- Guides the tendon round the first joint of a robotic finger and sets the joint's torque.
- Torque wanted: at least 0.55 N m at 70 N of pull, after a return spring has taken 49 N mm.
- Tendon: 0.5 mm braided cord, passing once fully round, so two strands lie side by side where it enters and leaves. It must not fray.
- It turns freely on a 2.47 mm hardened steel pin, pressing on it with up to 85 N.
- It runs in a slot 1.9 mm wide. The slot's back and a keeper pin both stand 9.4 mm from the axis.
- A slack cord must not escape over the edge.
- Fifty a year.

Torque fixes the radius: (550 + 49) / 70 = 8.56 mm at the cord's centre. I take 8.7 mm, which puts the groove's floor at 8.45 mm.

The rim goes out to 9.1 mm. That leaves 0.3 mm to the keeper and the slot's back, less than the cord's 0.5 mm, so a slack cord stays in.

Two strands side by side need 1 mm, so the groove is 1.1 mm wide. The whole disc is 1.8 mm thick, which leaves flanges of 0.35 mm and 0.05 mm of play on each side in the slot.

On the pin the pressure is 85 / (2.5 × 1.8) = 19 MPa at very slow turning. Nickel silver runs on hardened steel without a separate bush. Turning also leaves the groove smooth for the braid.

The groove's mouth needs the same care. A slack cord rubs over the flanges' inner edges at the rim as it is drawn back in, and would fray on sharp ones. Both edges are therefore rounded to 0.1 mm and polished in the same turning. That leaves 0.25 mm of each flange at the full 9.1 mm, so the 0.3 mm gap stays.

The model, in OpenSCAD:

```openscad
// Knuckle pulley.

$fn = 96;

pin = 2.5;
pulley = 8.7;
rim = 9.1;
PULLEY_W = 1.8;
GROOVE_W = 1.1;
MOUTH_ROUND = 0.1;  // on the groove's edges at the rim, polished, so a slack cord doesn't fray
TENDON_D = 0.5;

function arc(x, y, r, from, to, steps = 8) =
    [for (i = [0:steps]) let (a = from + (to - from) * i / steps) [x + r * cos(a), y + r * sin(a)]];

module make_pulley() {
    reach = GROOVE_W / 2 + MOUTH_ROUND;
    root = pulley - TENDON_D / 2;

    rotate_extrude()
        polygon(concat(
            [[pin / 2, -PULLEY_W / 2], [rim, -PULLEY_W / 2]],
            arc(rim - MOUTH_ROUND, -reach, MOUTH_ROUND, 0, 90),
            [[root, -GROOVE_W / 2], [root, GROOVE_W / 2]],
            arc(rim - MOUTH_ROUND, reach, MOUTH_ROUND, -90, 0),
            [[rim, PULLEY_W / 2], [pin / 2, PULLEY_W / 2]]
        ));
}

make_pulley();
```
